Between a track's carrier roller and the plate that holds its axle, something must keep the bearing in place and mud out of the roller's bore. Measure from the bearing's outer side face.

1. Axle: 20 mm, standing still.
2. Bearing: 20 x 47 mm, sealed on both sides. Only its inner ring may be touched; that ring is about 28.6 mm across at the face.
3. Holding plate: 19 mm from the bearing face. The roller needs a little end float, so the bearings must not be clamped.
4. The roller turns. Its side face lies 9 mm from the bearing face, and its open bore is up to 48 mm wide there.
5. Side load up to 0.5 kN from the track.
6. Mud, sand and rain.
7. 400 a year.

One turned piece does both jobs: a sleeve that locates the bearing, with a flange that shields the bore. The load is small, 500 N on the end of a 27 mm sleeve, so mild steel S235 bar is enough; it is blackened.

The sleeve is 27 mm outside, so it touches the inner ring and stays clear of the outer one. Its 20.1 mm bore slides on the axle. It is 18.8 mm long in a space of 19, which leaves 0.2 mm of float.

The flange is 55 mm in diameter and overlaps the mouth of the bore by at least 3.5 mm all round. It begins 9.8 mm from the bearing, 0.8 mm off the turning face, and runs to the end of the sleeve. The narrow gap slows mud; the bearing's own seals stop the rest.

CAD program (build123d, mm):

```python
"""Roller spacer."""

import math
from build123d import *

LEAD = 1  # lead-in chamfers
PLATE, SIDE_T = 8, 12  # the side plates take the drive's pull
BEAM_U = 54
TROUGH_U = BEAM_U - SIDE_T
PACKING = (100, 36, 1)  # a shim at each side of a hanger or roller unit, picked from 0.5 to 1.5 thick to fill the trough
HANGER_U = TROUGH_U - PACKING[2]  # outer faces of hanger and roller plates
BRACKET_U = HANGER_U - PLATE  # their inner faces
ROLLER_W = 46
ROLLER_BEARING = (20, 47, 14)
ROLLER_SPACER_D = 27
ROLLER_FLOAT = 0.2
SHIELD_D = 55
SHIELD_GAP = 0.8


def step(d, z0, z1, mode=Mode.ADD):
    """A round step about Z."""
    with Locations((0, 0, (z0 + z1) / 2)):
        Cylinder(d / 2, abs(z1 - z0), mode=mode)


def rims(part, *places):
    """The round edges about Z at each (diameter, height)."""
    return [e for e in part.edges().filter_by(GeomType.CIRCLE) if math.hypot(e.arc_center.X, e.arc_center.Y) < 1e-3
            and any(abs(2 * e.radius - d) < 1e-3 and abs(e.arc_center.Z - z) < 1e-3 for d, z in places)]


hole, end = ROLLER_BEARING[0] + 0.1, BRACKET_U - ROLLER_BEARING[2] - ROLLER_FLOAT
with BuildPart() as spacer:
    step(ROLLER_SPACER_D, 0, end)
    step(SHIELD_D, ROLLER_W / 2 + SHIELD_GAP - ROLLER_BEARING[2], end)
    Hole(hole / 2)
    chamfer(rims(spacer, (ROLLER_SPACER_D, 0), (hole, 0), (hole, end), (SHIELD_D, end)), LEAD / 2)

result = spacer.part
```
